The cylinder that tilts a rock breaker's hammer is hinged at each end on this part. It must stand still in two lugs, 45 mm thick with 90 mm bores, whose inner faces lie 66 mm either side of the middle. Between them a 130 mm wide eye turns on two bearings of about 90.1 mm bore, each 58 mm long and flush with the eye's sides. A welded collar, 50 mm long with a 91 mm bore, stands on the far lug; an M16 bolt passes through it 30 mm from that lug. The near side should stay nearly flush. The cylinder pushes with up to 279 kN. The joint works in dust, and 120 are needed a year.

Bending governs. Half the push, 139 kN, acts at each bearing's middle, 52.5 mm from the middle of its lug. That is 7.3 kN m, or 103 MPa in an 89.9 mm pin; shear is only 22 MPa. 42CrMo4 carries this easily and takes a hard skin for the bearings.

The pin is turned to 274 mm. It stands 2 mm out of the near lug and ends level with the collar on the far side. 3 mm chamfers at both ends help it through two lugs and an eye.

A 17 mm cross hole, 141 mm from the middle, takes the M16 bolt. It lies outside the loaded length, so the bolt only stops the pin from turning and creeping out. Induction hardening ends short of this hole, because a hard skin round its edges could crack. The running surface is then ground, with 0.1 mm of play in the lugs, and the pin is blackened.

CAD program (CadQuery, mm):

```python
"""Short eye pin."""

import cadquery as cq

EYE_PIN = 90
PIN_PLAY = 0.1
PIN_PROUD = 2
EYE_FORK = 66
COLLAR_L = 50
CROSS_Z = 30
CROSS_HOLE = 17
LUG_THICK = 45

LUG_WIDE = EYE_FORK + LUG_THICK


def cross_hole(d, z):
    return cq.Workplane("YZ", origin=(0, 0, z)).circle(CROSS_HOLE / 2).extrude(d / 2, both=True)


def pin(d, half):
    """Its plain end stands at the near fork; a bolt through the far collar keeps it still."""
    return (
        cq.Workplane("XY", origin=(0, 0, -half - PIN_PROUD))
        .circle((d - PIN_PLAY) / 2)
        .extrude(PIN_PROUD + 2 * half + COLLAR_L)
        .edges("%CIRCLE")
        .chamfer(3)
        .cut(cross_hole(d, half + CROSS_Z))
    )


result = pin(EYE_PIN, LUG_WIDE)
```
